The barrel holds a metronome's mainspring and is also the first gear of its train. Datum: the winding axis, at the gear's left face, rightward positive.

- It turns on a 3.9 mm steel journal. On its left a fixed acetal face at −0.4 mm, from 2.0 to 2.6 mm radius, takes its end thrust; a groove surrounds that face out to 4.2 mm radius.
- It drives an acetal pinion 17.5 mm below at 6 to 1: 10 teeth, module 0.5, profile shift +0.4. The pinion's sleeve beyond the gear has a 3.3 mm radius.
- The spring is 0.1 × 2.4 × 1,600 mm strip on a 9 mm core and needs 15 turns. Its outer end, wrapped round whatever you provide, pulls up to 24 N. The torque is then 0.2 N·m.
- A separate lid, 0.9 mm thick, must close it without screws.
- An escape wheel turns past it at 7.6 mm. The frame is 16 mm behind the axis.

Make 100,000 a year.

Gear and drum in one nylon moulding save a joint, and nylon wears well against the acetal pinion. The mould opens straight along the axis.

The gear has 60 teeth, shifted −0.4 to match the pinion at 17.5 mm. It is 30.6 mm over the tips, 0.7 mm clear of the frame. At 0.2 N·m a tooth carries 200/15 = 13.3 N on a 2.3 mm face, about 29 MPa.

The spring's room has a 12.2 mm radius, which gives about 16 turns; 11.5 mm would give only about 14.5. With a 1.3 mm wall the drum passes the pinion's sleeve by 0.7 mm. The floor is recessed from the left to the same 1.3 mm, so that it shrinks evenly.

For the spring's end a post, 1.6 × 4 mm, stands in a gap in the wall, with 1.1 mm on each side for the strip to pass round. A pull of 24 N, taken as wholly radial, bends it to about 20 MPa.

The lid snaps behind a 0.3 mm bead. The hub stands out 0.2 mm on the left to run on the fixed face.

The part in CadQuery (millimetres):

```python
"""Barrel. A drum on the side of the drive gear; the lid snaps in behind a bead."""

from math import acos, cos, degrees, pi, radians, sin, tan
import cadquery as cq

MODULE = 0.5
GEAR_TEETH = 60
SHIFT = 0.4
BACKLASH = 0.1
GEAR_W = 2.3
GEAR_RIM = 12.5
BARREL_R = 12.2
BARREL_WALL = 1.3
BARREL_FLOOR = GEAR_W
BARREL_ROOM = 2.8
BARREL_HUB = 3.9
LID_T = 0.9
LID_R = BARREL_R + 0.4
BEAD = 0.3
SPRING_T = 0.1
HOOK_R = 0.5
POST_T, POST_W, POST_GAP, LAYER = 1.6, 4, 1.1, SPRING_T + 0.06
JOURNAL_BORE = 4


def polar(r, angle):
    return r * cos(radians(angle)), r * sin(radians(angle))


def turned(points):
    """A solid of revolution about z through (radius, z) or (radius, z, fillet) points."""
    corners = [p[:2] for p in points]
    section = cq.Sketch().polygon(corners + corners[:1])
    for r, z, radius in (p for p in points if len(p) == 3):
        section = section.vertices(cq.selectors.NearestToPointSelector((r, z, 0))).fillet(radius).reset()
    return cq.Workplane("XZ").placeSketch(section).revolve(360, (0, 0, 0), (0, 1, 0))


def gear(teeth, shift, addendum):
    """Involute teeth of 20 degrees, one of them on +y."""
    pitch = MODULE * teeth / 2
    base, root, tip = pitch * cos(radians(20)), pitch + MODULE * (shift - 1.25), pitch + MODULE * (shift + addendum)
    involute = lambda r: tan(acos(base / r)) - acos(base / r)
    thick = MODULE * (pi / 2 + 2 * shift * tan(radians(20))) - BACKLASH / 2
    half = lambda r: degrees(thick / 2 / pitch + involute(pitch) - involute(max(r, base)))
    outline = cq.Workplane("XY").moveTo(*polar(root, 90 - half(root)))
    for a in (90 + 360 * k / teeth for k in range(teeth)):
        outline = (
            outline.threePointArc(polar(pitch, a - half(pitch)), polar(tip, a - half(tip)))
            .lineTo(*polar(tip, a + half(tip)))
            .threePointArc(polar(pitch, a + half(pitch)), polar(root, a + half(root)))
            .lineTo(*polar(root, a + 360 / teeth - half(root)))
        )
    return outline.close()


seat, web = BARREL_FLOOR + BARREL_ROOM, BARREL_FLOOR - BARREL_WALL
top, bore, outer = seat + LID_T + 0.7, JOURNAL_BORE / 2, BARREL_R + BARREL_WALL

toothed_ring = gear(GEAR_TEETH, -SHIFT, 1).circle(outer - 0.5).extrude(GEAR_W)
drum = turned([(bore, -0.2), (BARREL_HUB, -0.2), (BARREL_HUB + 0.1, web, 0.4), (GEAR_RIM - 0.1, web, 0.4), (GEAR_RIM, 0), (outer + 0.1, 0), (outer + 0.1, BARREL_FLOOR),
               (outer, top), (LID_R, top), (LID_R - BEAD, top - 0.4), (LID_R - BEAD, top - 0.5), (LID_R, seat + LID_T), (LID_R, seat),
               (BARREL_R + 0.05, seat), (BARREL_R, BARREL_FLOOR, 0.3), (bore, BARREL_FLOOR)])

# the mainspring's post stands in a gap in the wall
gap = (
    cq.Workplane("XY", origin=(-(outer + 0.3) / 2, 0, BARREL_FLOOR))
    .box(outer + 0.3, POST_W + 2 * POST_GAP, top, centered=(True, True, False))
)
post_x = -(BARREL_R - HOOK_R) - LAYER - (SPRING_T + POST_T) / 2
post = (
    cq.Workplane("XY", origin=(post_x, 0, BARREL_FLOOR))
    .box(POST_T, POST_W, BARREL_ROOM, centered=(True, True, False))
    .edges("|Z")
    .fillet(HOOK_R - SPRING_T / 2)
)

result = toothed_ring.union(drum).cut(gap).union(post)
```
